A gantry runway is a welded hollow beam, 254 mm wide, that bows when things are welded to it. This part carries the guide rail and gear rack along the runway's middle.

Datum: the rail's foot plane and centreline, at mid-length.
- It joins neighbouring lengths at ±1120 mm, the reach of one machining set-up.
- Rail: 28 mm wide, M8 screws every 80 mm, the first at ±40.
- Rack: 24 × 24 mm, its side face 39.7 mm from the centreline, pitch line 1.15 mm below the foot plane, back 22 mm below the pitch line. M6 screws every 125 mm, the first at ±62.5, lie 14 mm below the pitch line. Shims under the rack set the mesh.
- The runway's inner edge lies 72.7 mm from the centreline, on the rack's side.
- Load: about 3.5 kN at rest on the worst guide block; 2.8 kN peak along the rack.
- 60 a year.

Rail and rack must be straight and parallel, yet the beam under them is not. So the seat is an 82.6 × 34.9 mm S235 bar, welded on first. Once the beam is straightened, 3.2 mm comes off the top and the rack's side in one set-up, which ties the two faces to each other.

The finished 31.75 mm height follows from the rack. Its back lies 23.15 mm below the rail's foot, so the side is milled 25 mm down. That leaves a 6.75 mm high ledge of unmilled bar at the weld and 1.85 mm under the rack for shims.

Twenty-eight M8 threads pass right through from above. Eighteen M6 threads enter the side 20 mm deep and stop short of them. All are drilled after milling, so welding cannot shift them. The length is 2240 mm, joint to joint.

CAD program (build123d, mm):

```python
"""Middle seat. Its origin lies at mid-height, 15.875 mm below the rail's foot plane; the rack's side is +y."""

import math
from collections import namedtuple
from build123d import *

IN = 25.4
HEAVY = 15.88
SEAT_STOCK = IN / 8  # every guide's seat is milled down by this once its frame is welded and straightened
SIDES = (-1, 1)
Section = namedtuple("Section", "w h wall r", defaults=(0, 0))  # w lies along the next axis after the bar's own
Pipe = namedtuple("Pipe", "d wall")


def flat(w, h):
    """A flat bar, in inches."""
    return Section(w * IN, h * IN)


def grid(a, b):
    """The four corners of a centred rectangle."""
    return [(i * a / 2, j * b / 2) for i in SIDES for j in SIDES]


def row(pitch, count):
    """Evenly spaced places about zero."""
    return [pitch * (k - (count - 1) / 2) for k in range(count)]


Guide = namedtuple("Guide", "w h pitch screw bore sink block_w block_l height holes")
HG30 = Guide(28, 26, 80, 8, 14, 12, 60, 98, 45, grid(40, 40))  # profile rail size 30, ISO 12090
LEAD = 200
PINION_R = LEAD / math.tau
RACK_PITCH = 125
RACK_HOLE = 14
Housing = namedtuple("Housing", "bore height span length width base bolt grub")
UCP206 = Housing(30, 42.9, 121, 165, 48, 18, 14, 6)  # pillow blocks and flange units, ISO 3228
RUNWAY_TOP = 3220
STOP = flat(3, 1.25)
STOP_SCREWS = row(56, 2)
BUFFER = 25
STOP_BACK = BUFFER + STOP.h / 2  # from a buffer's face to the middle of its block
X_STROKE = 5800
X_SEAT_BAR, X_SEAT_HALF, X_SEAT_JOINT, X_SHOULDER, X_RAIL, X_RACK = flat(3.25, 1.375), 3190, 1120, 25, 6240, 6000  # the rack lies in a shoulder of the seat
X_SEAT_ENDS = (-X_SEAT_HALF, -X_SEAT_JOINT, X_SEAT_JOINT, X_SEAT_HALF)  # three lengths, one for each setting of the runway on the long table
X_SEAT = Section(X_SEAT_BAR.w - SEAT_STOCK, X_SEAT_BAR.h - SEAT_STOCK)
X_RAIL_Z = RUNWAY_TOP + X_SEAT.h
SADDLE = (440, 200, IN)
SADDLE_Z = X_RAIL_Z + HG30.height
X_STOP = X_STROKE / 2 + SADDLE[0] / 2 + STOP_BACK
BRIDGE_UNDER = SADDLE_Z + SADDLE[2] + HEAVY
BEARING_PAD = flat(2.5, 0.5)
X_DROP = BEARING_PAD.h + UCP206.height
X_SHAFT_Z = BRIDGE_UNDER - X_DROP
X_RACK_Z = X_SHAFT_Z - PINION_R
WAYS = {"+X": (1, 0, 0), "-X": (-1, 0, 0), "+Y": (0, 1, 0), "-Y": (0, -1, 0), "+Z": (0, 0, 1), "-Z": (0, 0, -1)}
ACROSS = {"X": Plane.YZ, "Y": Plane.ZX, "Z": Plane.XY}
UNDER = (Align.CENTER, Align.CENTER, Align.MAX)


def at(x=0, y=0, z=0, up="+Z", along=None):
    """A place whose own z points 'up' and whose own x points 'along'."""
    return Plane((x, y, z), x_dir=WAYS[along or ("+Y" if up[1] == "X" else "+X")], z_dir=WAYS[up]).location


def drill(face, level, d, depth, points):
    """Holes into the face that looks along 'face' and lies at 'level'; points give the other two coordinates."""
    k = "XYZ".index(face[1])
    with Locations(*[at(*p[:k], level, *p[k:], up=face) for p in points]):
        Cylinder(d / 2, depth, align=UNDER, mode=Mode.SUBTRACT)


def block(x, y, z, mode=Mode.ADD):
    """A box between pairs of coordinates; one number is a centred width."""
    spans = [s if isinstance(s, tuple) else (-s / 2, s / 2) for s in (x, y, z)]
    with Locations([(sum(spans[0]) / 2, sum(spans[1]) / 2, sum(spans[2]) / 2)]):
        Box(*[abs(b - a) for a, b in spans], mode=mode)


def profile(s, axis):
    """A bar's or tube's section, across its axis."""
    with BuildSketch(ACROSS[axis]) as cut:
        if isinstance(s, Pipe):
            Circle(s.d / 2)
            if s.wall:
                Circle(s.d / 2 - s.wall, mode=Mode.SUBTRACT)
        elif s.r:
            RectangleRounded(s.w, s.h, s.r)
            RectangleRounded(s.w - 2 * s.wall, s.h - 2 * s.wall, s.r - s.wall, mode=Mode.SUBTRACT)
        else:
            Rectangle(s.w, s.h)
            if s.wall:
                Rectangle(s.w - 2 * s.wall, s.h - 2 * s.wall, mode=Mode.SUBTRACT)
    return cut.sketch


def rail_holes(guide, length):
    return row(guide.pitch, length // guide.pitch)


def rack_holes(length):
    return row(RACK_PITCH, length // RACK_PITCH)


k = 1

start, end = X_SEAT_ENDS[k:k + 2]
middle, top = (start + end) / 2, X_SEAT.h / 2
screws = [(x, 0) for x in rail_holes(HG30, X_RAIL)] + [(s * X_STOP, y) for s in SIDES for y in STOP_SCREWS]
with BuildPart() as p:
    extrude(profile(X_SEAT, "X"), end - middle, both=True)
    block(end - start, (0, X_SEAT.w / 2 + SEAT_STOCK), (-top, top - X_SHOULDER))
    drill("+Z", top, 8, X_SEAT.h, [(x - middle, y) for x, y in screws if start < x < end])
    drill("+Y", X_SEAT.w / 2, 6, 20, [(x - middle, X_RACK_Z - RACK_HOLE - RUNWAY_TOP - top) for x in rack_holes(X_RACK) if start < x < end])

result = p.part
```
